Between two large deck hatches of an outdoor carrier runs a narrow strip of deck, and it needs a member under it. All widths are from the carrier's middle plane.

The deck strip is 100 mm wide to each side. Beyond it the hatches begin. Each hatch seals downward on a foam strip that lies 110 to 130 mm out, level with the deck's underside, and the member must give that strip a flat seat. Tubes that carry the drive units start 210 mm out. Cables lie 288 mm below the deck's underside.

The member joins two cross beams whose faces are 1470 mm apart. Two people may stand at its middle: 2 kN. Rain gets in around the hatches. Make 24 a year.

The seal sets the width here, and the load hardly matters. A 300 x 100 x 8 mm hollow section reaches 150 mm to each side. Its corners are drawn at 12 mm, so the top is flat out to 138 mm, and the foam strip needs 130. A stock tube's corners may reach three times the wall, 24 mm. The flat then ends at 126 mm and the top falls 0.3 mm by 130, which the foam takes up, as it is squeezed by 2 mm. One stock tube therefore supports the deck strip and both hatch seals, with no ledges to weld on.

It is S355, sawn to 1470 mm and welded between the beams. The foam strips run on over both beams, whose top edges are rounded too, so each joint has a groove 12 to 24 mm wide across their track. Left open, it would let rain run in under the foam. The top welds therefore fill these grooves, and are ground flush before the deck and the foam are laid. At a 24 mm corner the gap is still 6 mm at the bottom of the tube's 8 mm wall, so there the first runs build up the beam's edge. With 2 kN at the middle, 0.74 kN m gives about 3 MPa. The section is 100 mm deep, which leaves the cables below well clear.

A 7 mm hole in the underside, 150 mm from one end, drains the tube.

CAD program (FreeCAD, mm):

```python
"""Spine."""

import FreeCAD as App
import Part
from FreeCAD import Vector

CROSS_BEAM = (200, 250, 8)
SPINE = (300, 100, 8)
MID_BEAM_Y = 830
END_BEAM_Y = 2500
VENT_HOLE = 7
BAY_L = END_BEAM_Y - MID_BEAM_Y - CROSS_BEAM[0]


def rounded_bar(w, h, length, r, z):
    """A bar along y with rounded long edges, centred on x and y, its low side at z."""
    bar = Part.makeBox(w, length, h, Vector(-w / 2, -length / 2, z))
    long_edges = [e for e in bar.Edges if e.BoundBox.YLength > length / 2]
    return bar.makeFillet(r, long_edges)


section = SPINE
length = BAY_L  # the top welds fill the grooves at the beams' rounded edges, and are ground flush for the foam

w, h, wall = section
outer = rounded_bar(w, h, length, 1.5 * wall, -h)
inner = rounded_bar(w - 2 * wall, h - 2 * wall, length, 0.5 * wall, -h + wall)
piece = outer.cut(inner)

vent = Part.makeCylinder(VENT_HOLE / 2, wall + 0.5, Vector(0, -(length / 2 - 150), -h - 0.5))
piece = piece.cut(vent)

result = piece
Part.show(result)
```
